A gas spring holds up the lid of a benchtop centrifuge. This part ties the spring's lower eye to the machine's floor plate.

- The floor plate is 6.35 mm thick and has one 9 mm hole for this part. Its top face and the hole's axis are the datum.
- The eye is 5 mm thick. Its middle lies 13.1 mm to the left of the hole's axis and 27 mm above the plate, and its bore runs left to right.
- The eye turns on a shoulder screw put in from the left: shoulder 8 mm across and 6.15 long, thread M6 x 9.
- The spring leans 5 to 16 degrees to the rear as the lid moves. It pushes with 100 N. At full length it is the lid's stop: a 20 N hand on the lid then pulls 20 x 456 / 30 = 300 N.
- Humid room air inside the cabinet.
- 600 a year.

A sideways screw has to be held by one upright bolt, and a plain block does that. It is sawn 36 mm long from 20 mm square S235 bar, so no side needs milling; then it is drilled, tapped, tumbled and zinc-plated.

Half the bar's width puts its left face 10 mm from the bolt's axis. The screw's shoulder seats there, and the eye has about 0.6 mm of play on each side.

The 300 N pull acts outside the block and tips it about its far edge: 300 x 23.1 / 10 = 690 N in the bolt, little for M8. The M8 thread is 12 mm deep in the lower end, and its drill stops 8 mm short of the cross hole. The M6 thread runs through the full width, so it has no blind end to clear of chips, and 7 mm of steel stays on either side of it.

The part in build123d (millimetres):

```python
"""Strut block."""

from build123d import *

X = Vector(1, 0, 0)
Z = Vector(0, 0, 1)
CUT = Mode.SUBTRACT
PITCH = {2: 0.4, 3: 0.5, 4: 0.7, 5: 0.8, 6: 1, 8: 1.25, 10: 1.5}
TAP_DRILL = {3: 2.5, 4: 3.3, 5: 4.2, 6: 5, 8: 6.8, 10: 8.5}
STRUT_FOOT_H = 27
BLOCK_W = 20
BLOCK_H = 36
BLOCK_THREAD = 12


def at(point, way=Z):
    return Plane(point, z_dir=way).location


def block(x0, x1, y0, y1, z0, z1, mode=Mode.ADD):
    with Locations((x0, y0, z0)):
        Box(x1 - x0, y1 - y0, z1 - z0, align=Align.MIN, mode=mode)


def boss(points, way, d, length, mode=Mode.ADD):
    with Locations(*[at(p, way) for p in points]):
        Cylinder(d / 2, length, align=(Align.CENTER, Align.CENTER, Align.MIN), mode=mode)


def drill(points, way, d, depth):
    boss(points, way, d, depth, CUT)


def tap(points, way, d, depth):
    """A blind thread, and the tap drill three pitches deeper."""
    drill(points, way, d, depth)
    drill(points, way, TAP_DRILL[d], depth + 3 * PITCH[d])


with BuildPart() as lug:
    block(-BLOCK_W / 2, BLOCK_W / 2, -BLOCK_W / 2, BLOCK_W / 2, 0, BLOCK_H)
    tap([(0, 0, 0)], Z, 8, BLOCK_THREAD)
    drill([(-BLOCK_W / 2, 0, STRUT_FOOT_H)], X, 6, BLOCK_W)

result = lug.part
```
